Each landing skid of our drone is a carbon tube, 20 mm outside and 18 mm inside, lying level. A ribbed foam sleeve, 30 mm across and 104 mm long, is pushed over each end, flush with the tube's end face. Design the part that finishes that end. It must stop the sleeve from creeping off when the skid drags over the ground, and it must let rain and dew run out of the tube. The ground lies 15 mm below the tube's axis, and your part shouldn't touch it. It lives outdoors in sun, from -20 to 50 °C. Four per aircraft, 240 a year.

Two jobs settle the shape: a flange to hold the sleeve, and an open middle to drain the tube.

The flange is 24 mm across and 3 mm thick. It overlaps the sleeve by 2 mm all round the 20 mm tube, yet its edge stays 3 mm above the ground. A spigot 17.6 mm across and 12 mm long goes into the 18 mm bore and leaves 0.2 mm all round for adhesive. A chamfer on its end helps it in.

The 12 mm bore runs right through. Water above its 3 mm lip runs out, and the rest leaves when the skid tilts. The spigot keeps a 2.8 mm wall.

ASA stands sunlight well and is light, and the loads are small. The part is round throughout, so it is turned from rod; 240 a year wouldn't repay a mould.

The model, in build123d:

```python
"""Skid plug. It keeps the sleeve on and lets the skid drain."""

from build123d import *

BOND = 0.2  # epoxy gap all round, on the radius
LEAD_IN = 0.4
LEG_D = 20
TUBE_WALL = 1
PLUG_D, PLUG_T, PLUG_L, PLUG_BORE = 24, 3, 12, 12


def half_section(points):
    """The section of a round piece, from radii and heights."""
    with BuildSketch(Plane.XZ) as section:
        with BuildLine():
            Polyline(*points, close=True)
        make_face()
    return section.sketch


PLUG_R = LEG_D / 2 - TUBE_WALL - BOND
PLUG_OUTSIDE = [(PLUG_R - LEAD_IN, -PLUG_L), (PLUG_R, 1 - PLUG_L), (PLUG_R, 0), (PLUG_D / 2, 0), (PLUG_D / 2, PLUG_T)]

with BuildPart() as plug:
    revolve(half_section([(PLUG_BORE / 2, -PLUG_L), *PLUG_OUTSIDE, (PLUG_BORE / 2, PLUG_T)]), Axis.Z)

result = plug.part
```
